The foam barrel of a fire monitor needs its straight middle piece, in which a spread jet mixes with air. Take the rear stop face as datum and measure forward.

At the rear, the tube goes over an aluminium carrier: rim 102.84 mm across and 23 mm long, behind it a 108 mm lip that forms the stop face. The rim has four M5 threads, 90° apart, 8 mm from the stop. At the front, 362 mm on, a spun aluminium mouth is welded on, 108 mm outside with a 3 mm wall.

Foam solution passes at 24 L/s, entering at 39 m/s. Should the barrel catch the whole jet, it would be pushed forward with 0.94 kN. It hangs out in front of a tilting joint, so weight counts. Outdoors, painted, 300 a year.

Both ends ask for 108 mm outside, and the mouth for a 3 mm wall, so this is stock tube sawn to 362 mm. In 6061-T6 it weighs 990 mm² × 362 mm × 2.7 g/cm³ = 0.97 kg, and it welds to the mouth.

A stock tube's 102 mm bore isn't true enough to centre the barrel on the jet, and it is smaller than the carrier's rim. I bore the rear to 103 mm, 24 mm deep, which leaves 0.08 mm all round the rim and 1 mm beyond its end. A short taper leads back to 102, so the foam meets no sharp step there.

Boring leaves a 2.5 mm wall at the four 5.5 mm screw holes. If the barrel caught the whole jet, each screw would take 235 N, or 235 / (5 × 2.5) = 19 MPa of bearing pressure.

CAD program (build123d, mm):

```python
"""Barrel tube. z runs forward from the monitor's tilt axis, and the rear stop face lies at z = 278; SPIDER sizes are those of the carrier."""

import math
from build123d import *

CLEAR = {3: 3.4, 4: 4.5, 5: 5.5, 6: 6.6}
SPIDER_Z, SPIDER_L, SPIDER_LIP = 275, 26, 3
PORTS = 4
BARREL_D, BARREL_WALL, BARREL_END, BARREL_SCREW_Z = 108, 3, 640, 286
BARREL_SEAT_D = 103  # bored for the carrier's rim
BELOW = (Align.CENTER, Align.CENTER, Align.MAX)


def polar(radius, angle):
    return radius * math.cos(math.radians(angle)), radius * math.sin(math.radians(angle))


def segments(corners):
    """The lines and arcs (start, end, centre or None) round corners (r, z) or (r, z, "C1" for a chamfer, "R3" for a radius)."""
    spots, cuts = [Vector(*c[:2]) for c in corners], []
    for k, corner in enumerate(corners):
        here = spots[k]
        if len(corner) == 2:
            cuts.append((here, here, None))
            continue
        back, on = (spots[k - 1] - here).normalized(), (spots[(k + 1) % len(spots)] - here).normalized()
        size, half, arc = float(corner[2][1:]), math.acos(back.dot(on)) / 2, corner[2][0] == "R"
        leg = size / math.tan(half) if arc else size
        cuts.append((here + back * leg, here + on * leg, here + (back + on).normalized() * (size / math.sin(half)) if arc else None))
    path = [part for cut, after in zip(cuts, cuts[1:] + cuts[:1]) for part in (cut, (cut[1], after[0], None))]
    return [part for part in path if (part[0] - part[1]).length > 1e-6]


def section(corners, plane=Plane.XZ):
    with BuildSketch(plane) as sketch:
        with BuildLine():
            for start, end, centre in segments(corners):
                if centre is None:
                    Line(start, end)
                else:
                    ThreePointArc(start, centre + ((start + end) / 2 - centre).normalized() * (start - centre).length, end)
        make_face()
    return sketch.sketch


def face_at(origin, normal, x_dir=None):
    return Location(Plane(origin, x_dir=x_dir, z_dir=normal))


def radial(radius, angle, z):
    """A place on a round face, looking outward."""
    return face_at((*polar(radius, angle), z), (*polar(1, angle), 0), (0, 0, 1))


def drilled(diameter, depth):
    Cylinder(diameter / 2, depth, align=BELOW, mode=Mode.SUBTRACT)


BARREL_SCREW_ANGLES = [(k + 0.5) * 360 / PORTS for k in range(PORTS)]
BARREL_TUBE = [(BARREL_SEAT_D / 2, SPIDER_Z + SPIDER_LIP, "C0.5"), (BARREL_D / 2, SPIDER_Z + SPIDER_LIP), (BARREL_D / 2, BARREL_END), (BARREL_D / 2 - BARREL_WALL, BARREL_END),
               (BARREL_D / 2 - BARREL_WALL, SPIDER_Z + SPIDER_L + 2), (BARREL_SEAT_D / 2, SPIDER_Z + SPIDER_L + 1)]

with BuildPart() as tube:
    revolve(section(BARREL_TUBE), Axis.Z)
    with Locations(*[radial(BARREL_D / 2, angle, BARREL_SCREW_Z) for angle in BARREL_SCREW_ANGLES]):
        drilled(CLEAR[5], 2 * BARREL_WALL)

result = tube.part
```
